- This is the long middle length of a drive shaft in a robot's forearm. It joins a gear at the rear to a bearing end at the front.
- The faces of those two end pieces lie 1,035 mm apart. Each piece also reaches 40 mm inside and is made to suit.
- The shaft is the middle one of three on one axis. The inner shaft is Ø25; the outer one has a bore of Ø46 at its narrowest. All three turn separately and must not touch.
- Bearings stand 1,134 mm apart on the finished shaft.
- Torque: 65 N m at most, in both directions. Wind-up: under 1°.
- Speed: up to 1,120 rpm; the first bending speed should be at least twice that.
- 300 a year, in a closed forearm.

A tube of 40 mm outside and 3 mm wall leaves 3 mm to the outer shaft and 4.5 mm to the inner one. That is room for a long tube that isn't perfectly straight.

Strength is no issue: 65,000 / 6,007 = 11 MPa in torsion. Wind-up is 65,000 · 1,035 / (79,000 · 120,100) = 0.007 rad, or 0.4°. The first bending speed on the 1,134 mm span is about 4,900 rpm, more than four times the running speed.

Drawn precision tube is round and even enough to be used as it comes, so the only work is to saw it to 1,035 mm with square ends. S355 welds readily. The bearing seats are on those pieces, so the tube needs no turned or ground surface of its own.

The model, in build123d:

```python
"""B shaft tube, the middle shaft's, along z: its rear end, at the gear, is at z = -320, and its front end at z = -1355."""

import math
from build123d import *

ADD, CUT = Mode.ADD, Mode.SUBTRACT


def sign(way):
    return 1 if way[0] == "+" else -1


def point(axis, level, u=0, v=0):
    """The point at a level along an axis; u and v are the two other coordinates, in the order x, y, z."""
    return {"X": (level, u, v), "Y": (u, level, v), "Z": (u, v, level)}[axis[-1]]


def on(way, level, u=0, v=0, spin=0):
    """The place whose z points along way, with its x along u."""
    return Plane(point(way, level, u, v), x_dir=point(way, 0, 1, 0), z_dir=point(way, sign(way))).location * Rot(0, 0, spin)


def polar(r, angle, at=(0, 0)):
    return (at[0] + r * math.cos(math.radians(angle)), at[1] + r * math.sin(math.radians(angle)))


def sketch_plane(axis, level=0):
    return {"X": Plane.YZ.offset(level), "Y": Plane.XZ.offset(-level), "Z": Plane.XY.offset(level)}[axis[-1]]


def outline_face(points, r=0):
    """A face from corners (u, v) or (u, v, radius)."""
    wire = Wire.make_polygon([p[:2] for p in points])
    face = Face(wire)
    for u, v, *own in points:
        if radius := own[0] if own else r:
            face = face.fillet_2d(radius, [min(face.vertices(), key=lambda q: math.hypot(q.X - u, q.Y - v))])
    return face if face.normal_at().Z > 0 else -face


def turned_solid(section):
    """A solid about z from corners (diameter, z) or (diameter, z, radius)."""
    return Solid.revolve(Plane.XZ * outline_face([(d / 2, z, *r) for d, z, *r in section]), 360, Axis.Z)


def revolved(axis, section, at=(0, 0), mode=ADD):
    """Feature: a section (diameter, level) revolved about an axis."""
    add(on("+" + axis, 0, *at) * turned_solid(section), mode=mode)


def slab(axis, outline, start, end, r=0, edge=0, draft=0, mode=ADD):
    """Feature: an outline extruded from start to end, with corner radii, draft and an edge radius at its end."""
    face, way = sketch_plane(axis, start) * outline_face(outline, r), Vector(point(axis, end - start))
    solid = extrude(face, way.length, dir=way.normalized(), taper=draft, mode=Mode.PRIVATE).solid()
    if edge:
        solid = solid.fillet(edge, max(solid.faces(), key=lambda f: f.center().dot(way)).edges())
    add(solid, mode=mode)


def oblong(u0, u1, v0, v1):
    return [(u0, v0), (u1, v0), (u1, v1), (u0, v1)]


def machine(*features):
    """Feature: seats, pads and holes are cut."""
    for feature in features:
        add(feature.cutters(), mode=CUT)


def toothed_rim(gear):
    """Feature: a rim with hobbed teeth and their root fillets; a tooth points along x."""
    m, pressure = gear.module, math.radians(20)
    pitch_r, nose = m * gear.teeth / 2, 0.3 * m
    drop, base_r, half_gap = 1.25 * m - nose, pitch_r * math.cos(pressure), math.pi * m / 4 + gear.backlash / 2
    flank = []
    for lean in map(math.radians, (0, 30, 55, 70)):
        across, out = drop * math.tan(lean) + nose * math.sin(lean), pitch_r - drop - nose * math.cos(lean)
        roll = (half_gap - drop * math.tan(pressure) - nose / math.cos(pressure) - drop * math.tan(lean)) / pitch_r
        flank.append((math.hypot(across, out), roll + math.atan2(across, out)))
    for r in (pitch_r - 0.3 * m, pitch_r + 0.3 * m, pitch_r + 0.7 * m, pitch_r + m):
        at_r = math.acos(base_r / r)
        flank.append((r, half_gap / pitch_r + math.tan(at_r) - at_r - math.tan(pressure) + pressure))
    flanks = [[Vector(*polar(r, (k + 0.5) * 360 / gear.teeth + way * math.degrees(a))) for r, a in flank[::way]] for k in range(gear.teeth) for way in (-1, 1)]
    teeth = Wire([edge for a, b in zip(flanks, flanks[1:] + flanks[:1]) for edge in (Edge.make_spline(a), Edge.make_line(a[-1], b[0]))])
    add(Solid.extrude(Pos(0, 0, gear.start) * Face(teeth, [Wire.make_circle(gear.core / 2 - 0.5)]), (0, 0, gear.end - gear.start)))


KEYWAY_PLAY = 0.3  # over a key's top
TUBES = {"R": (60, 4, -1090, -345), "B": (40, 3, -1355, -320), "T": (25, 3, -1400, -290)}  # outside, wall, from, to


def turned_piece(section, *features, teeth=None, key=None):
    """A piece turned about z, with its holes, teeth and keyway."""
    with BuildPart() as piece:
        revolved("Z", [(min(d, teeth.core), z) for d, z in section] if teeth else section)
        if key:
            levels = [z for _, z in section]
            slab("Z", oblong(0, key[1] + KEYWAY_PLAY, -key[0] / 2, key[0] / 2), min(levels) - 1, max(levels) + 1, mode=CUT)
        machine(*features)
        if teeth:
            toothed_rim(teeth)
    return piece.part


axis = "B"

d, wall, start, end = TUBES[axis]

result = turned_piece(oblong(d - 2 * wall, d, start, end))
```
